Under each track beam of a 324 kg mower, pairs of rollers carry the machine on its track. One fixed axle holds a pair, a roller on each end. Yearly need: 2400.

- Datum: the axle's axis and its mid-length.
- The beam, a 50 mm wide steel tube, has its flat underside 20 mm above the axis. The axle is fixed to it for good.
- Each roller turns on a sealed ball bearing of 20 × 47 × 14 mm, whose inner ring starts 39 mm from mid-length. The ring's outside is about 29 mm.
- Outside each bearing come a 3 mm washer with a 17 mm hole and an 8 mm thin nut, M16 × 1.5. They must clamp the inner ring.
- The track's guide teeth pass between the rollers, 37 mm below the axis.
- Load: 1.6 kN on one end when the machine rides over a stone.
- Mud and water.

A 40 mm round body just touches the beam's underside and is welded there. It is 58 mm long, so it spans the 50 mm beam with a little over at each end, and it clears the guide teeth by 17 mm. S355 bar welds well and is turned from both ends.

Past the body the axle drops to 26 mm up to the bearing's shoulder. That supports the inner ring without touching the seal or the outer ring. The seat is 19.97 mm, so the bearing slides on by hand. It ends 1 mm short of the bearing's outer face, so the washer presses on the ring and not on the axle. A 13.8 mm relief lets the thread run out behind it.

Strength is ample: 1600 N at the bearing's middle, 17 mm from the body, gives 16 MPa in the 26 mm neck. Seats and threads are masked when the frame is coated.

CAD program (build123d, mm):

```python
"""Roller axle. Welded under the beam; a 6204 bearing, a washer and a thin nut at each end."""

from build123d import *

SLIP = 0.03
ROLLER_IN = 32
ROLLER_SEAT = 7
WHEEL_BEARING = (20, 47, 14)
AXLE_D, AXLE_BODY, AXLE_NECK_D, AXLE_HALF, AXLE_THREAD = 40, 29, 26, 66, (16, 1.5)
AXLE_SHOULDER = ROLLER_IN + ROLLER_SEAT


def outline(points, plane=Plane.XY):
    """A polygon; a third number rounds that corner."""
    with BuildSketch(plane) as sketch:
        Polygon(*[p[:2] for p in points], align=None)
        for x, y, radius in (p for p in points if len(p) > 2):
            fillet(sketch.vertices().sort_by_distance((x, y, 0))[0], radius)
    return sketch.sketch


def turn(profile, mode=Mode.ADD, at=Plane.XY):
    """Revolves a profile of (radius, height) about the plane's normal."""
    revolve(at * outline(profile, Plane.XZ), Axis(at.origin, at.z_dir), mode=mode)


AXLE_SEAT_END, AXLE_RELIEF = AXLE_SHOULDER + WHEEL_BEARING[2] - 1, (13.8, 2.5)

seat, thread, end = WHEEL_BEARING[0] / 2 - SLIP / 2, AXLE_THREAD[0] / 2, AXLE_SEAT_END
relief, width = AXLE_RELIEF[0] / 2, AXLE_RELIEF[1]
half = [(AXLE_D / 2, AXLE_BODY - 1), (AXLE_D / 2 - 1, AXLE_BODY), (AXLE_NECK_D / 2, AXLE_BODY), (AXLE_NECK_D / 2, AXLE_SHOULDER), (seat, AXLE_SHOULDER),
    (seat, end - 0.5), (seat - 0.5, end)]
half += [(relief, end), (relief, end + width), (thread, end + width), (thread, AXLE_HALF - 1), (thread - 1, AXLE_HALF), (0, AXLE_HALF)]
with BuildPart() as axle:
    turn([*[(r, -z) for r, z in half[::-1]], *half])

result = axle.part
```
